- Job: soften the hard seat that pushes down on a pianist's little finger, just ahead of the knuckle, in a motor-driven hand exoskeleton.
- The seat is a cylindrical hollow of 8.5 mm radius along the finger. It opens 45 degrees to each side of its crown.
- Its straight part is 24.5 mm long; beyond that the seat's ends are rounded off.
- Push on the finger: up to 7.7 N, four times a second, for half an hour.
- Bare skin and some sweat; it must stay put and be replaceable.
- 10 a year.

A 1 mm foam strip is enough here: it takes the hardness off the seat and still leaves 7.5 mm of radius for a slim finger. Thicker foam would take more room and give more under each stroke, which the drive would lose as motion.

The strip is cut flat from sheet, curved into the hollow and glued, so a worn one can be peeled out and replaced.

It is 24 mm long, to stay on the straight part of the seat. It covers 33 degrees to each side of the crown, short of the 45 where the seat ends, so no foam edge hangs over the rim to be rolled up by the finger. Seen from below, the face that the finger presses on measures 8.2 x 24 mm, and 7.7 N on that is about 39 kPa. That would press a soft open-cell foam nearly flat, so the sheet must be a firm closed-cell one, such as EVA, which doesn't soak up sweat either.

CAD program (build123d, mm):

```python
"""Liner narrow."""

from math import cos, radians, sin
from build123d import *

SEAT_R, LINER_T, LINER_L, LINER_ANGLE = {"wide": 9.5, "narrow": 8.5}, 1, 24, 33


def arc_outline(inner, outer, half_angle):
    """A sector of a ring, symmetric about the sketch's second axis."""
    at = lambda r, a: (r * sin(radians(a)), r * cos(radians(a)))
    with BuildSketch() as outline:
        with BuildLine():
            for r in (inner, outer):
                ThreePointArc(at(r, -half_angle), at(r, 0), at(r, half_angle))
            for a in (-half_angle, half_angle):
                Line(at(inner, a), at(outer, a))
        make_face()
    return outline.sketch


size = "narrow"

with BuildPart() as liner:
    extrude(Plane.XZ * arc_outline(SEAT_R[size] - LINER_T, SEAT_R[size], LINER_ANGLE), amount=LINER_L / 2, both=True)

result = liner.part
```
